- Keeps the coils of a 200 V motor off the end of its stator, and holds their end turns in shape while they are wound.
- Datum: shaft axis and the stack's end face.
- Stack: twelve teeth, 14 wide, from radius 52 to 70.5.
- Coils: one on each tooth, of 1.12 mm wire, between radius 56 and 69.7. They stand 6.1 mm high at the inner radius and 9.8 mm at the outer, measured from what they lie on.
- Rotor turns inside the 104 mm bore; nothing may reach into it.
- Casting outside: bore 152 mm.
- Winding tension; later varnish, baking and up to 130 °C. It must not feed a flame.
- 3,000 a year.

Twelve loose caps would have to be placed by hand, so one ring covers all the teeth. PBT with 30 % glass, grade V0, resists flame and holds its shape under the wire. It is injection moulded, parting at the flat face that lies on the stack, with 1° of draft.

A pad 4 mm thick lies on each tooth. Its upper edges are rounded to 1.5 mm, so that the wire bends without a sharp corner. At the inner end a lip rises to 11 mm, above the 10.1 mm of pad and coil there. The outer wall rises to 14 mm, above 13.8 mm.

That wall has twelve sides and is 2 to 2.5 mm thick. It stays inside the casting's 152 mm bore, and the lips begin 0.8 mm outside the stator's bore.

CAD program (FreeCAD, mm):

```python
"""End insulator."""

import FreeCAD as App
import Part
from FreeCAD import Vector
from math import cos, radians, sin, tan

SLOTS = 12
STATOR_BORE = 104
SLOT_ANGLE = 360 / SLOTS
TOOTH_W = 14
TOOTH_ROOT = 70.5
SLOT_BACK_R = 3
CAP_T, CAP_WALL, CAP_H, CAP_LIP_H = 4, 2.2, 14, 11


def turn(point, angle):
    """A point of the plane, turned about the origin; a corner radius stays with it."""
    c, s = cos(radians(angle)), sin(radians(angle))
    return (point[0] * c - point[1] * s, point[0] * s + point[1] * c, *point[2:])


def box_corners(x0, y0, x1, y1, radius=0):
    return [(x0, y0, radius), (x1, y0, radius), (x1, y1, radius), (x0, y1, radius)]


def lean(height, draft):
    return height * tan(radians(draft))


def figure(corners, level, inset=0):
    """A wire through convex (x, y, radius) corners, moved inwards by the inset."""
    points = [Vector(x, y, level) for x, y, _ in corners]
    bends = []
    for k, point in enumerate(points):
        before = (points[k - 1] - point).normalize()
        after = (points[(k + 1) % len(points)] - point).normalize()
        inwards = (before + after).normalize()
        half = before.getAngle(after) / 2
        radius = max(corners[k][2] - inset, 0)
        corner = point + inwards * (inset / sin(half))
        reach = radius / tan(half)
        middle = corner + inwards * (radius / sin(half) - radius)
        bends.append((corner + before * reach, middle, corner + after * reach, radius))

    edges = []
    for k, (start, middle, end, radius) in enumerate(bends):
        edges.append(Part.LineSegment(bends[k - 1][2], start).toShape())
        if radius > 0:
            edges.append(Part.Arc(start, middle, end).toShape())
    return Part.Wire(edges)


def prism(corners, start, end, draft):
    """A figure drawn from one level to another; it narrows by the draft on its way."""
    inset = lean(abs(end - start), draft)
    return Part.makeLoft([figure(corners, start), figure(corners, end, inset)], True, True)


SLOT_ANGLES = [SLOT_ANGLE * (k + 0.5) for k in range(SLOTS)]
TOOTH_ANGLES = [SLOT_ANGLE * k for k in range(SLOTS)]


def twelve_sided(flat, radius):
    return [turn((flat / cos(radians(SLOT_ANGLE / 2)), 0, radius), a) for a in SLOT_ANGLES]


nose, w = STATOR_BORE / 2 + 0.8, TOOTH_W / 2
tooth = prism(box_corners(nose + 1, -w, TOOTH_ROOT + 1.2, w), 0, CAP_T, 1)
long_edges = [e for e in tooth.Edges
              if e.BoundBox.ZMin > CAP_T - 0.01 and e.BoundBox.YLength < 0.01]
tooth = tooth.makeFillet(1.5, long_edges)
lip = prism(box_corners(nose, 0.3 - w, nose + CAP_WALL + 0.4, w - 0.3, 0.6), 0, CAP_LIP_H, 1)
tooth = tooth.fuse(lip).removeSplitter()

part = prism(twelve_sided(TOOTH_ROOT + CAP_WALL + 0.3, SLOT_BACK_R + CAP_WALL), 0, CAP_H, 1)
part = part.cut(prism(twelve_sided(TOOTH_ROOT + lean(CAP_H, 1), SLOT_BACK_R), CAP_H, 0, 1))
part = part.fuse([tooth.rotated(Vector(0, 0, 0), Vector(0, 0, 1), a) for a in TOOTH_ANGLES])

result = part.removeSplitter()
Part.show(result)
```
